In a servo, a potentiometer reads the output gear's angle, and this small piece joins the two. The steel gear has a blind slot in its underside, 6.0 x 3.6 mm with round ends, 2.0 mm deep, with a 0.5 mm radius round its floor. From the slot's mouth the sensor's shaft reaches 1.55 mm in; its end is a flat tang 3.0 mm wide and 1.4 mm thick. Only the sensor's friction loads the joint, but any looseness appears directly as an error in position, through 180 deg of travel in both directions. The shaft is pushed in blind during assembly. Grease is present, and 10,000 pieces a year are needed.

Looseness decides this part. On a tang 3 mm wide, a gap of only 0.02 mm is 0.02 / 3 rad to each side, or 0.8 deg in all when the gear reverses, and a plain moulded slot can't be relied on to hold even that. I use small crush ribs instead of tight sizes. Four on the outside stand 0.05 mm into the gear's slot walls, and four in the inner slot press 0.05 mm into the tang.

Acetal suits it: it slides, keeps its size and gives a little at the ribs. The body fills the gear's slot, 2 mm high, with its leading edge rounded by 0.6 mm to clear the radius at the floor. The outer ribs stop 0.7 mm short of that edge, so the piece finds its place before it grips. The inner ribs run right through, so the mould's blade draws out straight.

One round end is cut to a flat 2.4 mm from the centre. The gate goes there, and its scar has 0.6 mm of room before the gear.

CAD program (build123d, mm):

```python
"""Sensor coupler."""

from functools import cache
from build123d import *

coupler_size, coupler_t, coupler_r = (6.0, 3.6), 2.0, 0.5
coupler_grip, coupler_crush = 0.02, 0.05  # on its size, and at each rib
coupler_gate_x = 2.4  # a flat at one end keeps the gate's scar clear of the gear
sensor_shaft_d = 3.0
sensor_tang = 1.4


@cache
def make_sensor_coupler():
    """Crush ribs take up the play to gear and sensor. Those in the slot run right through it, so that its blade draws out."""
    length, width = coupler_size
    rib_r, rib_pitch = 0.4, sensor_shaft_d - 1
    with BuildPart() as coupler:
        with BuildSketch():
            SlotOverall(length + coupler_grip, width + coupler_grip)
            with Locations((coupler_gate_x, 0)):
                Rectangle(length, length, align=(Align.MIN, Align.CENTER), mode=Mode.SUBTRACT)
        extrude(amount=coupler_t)
        fillet(coupler.faces().sort_by(Axis.Z)[-1].edges(), coupler_r + 0.1)
        with BuildSketch():
            with GridLocations(rib_pitch, width + 2 * (coupler_crush - rib_r), 2, 2):
                Circle(rib_r)
        extrude(amount=coupler_t - coupler_r - 0.2)
        with BuildSketch():
            Rectangle(sensor_shaft_d + 0.2, sensor_tang + coupler_grip)
            with GridLocations(rib_pitch, sensor_tang - 2 * (coupler_crush - rib_r), 2, 2):
                Circle(rib_r, mode=Mode.SUBTRACT)
        extrude(amount=coupler_t, mode=Mode.SUBTRACT)
    return coupler.part


result = make_sensor_coupler()
```
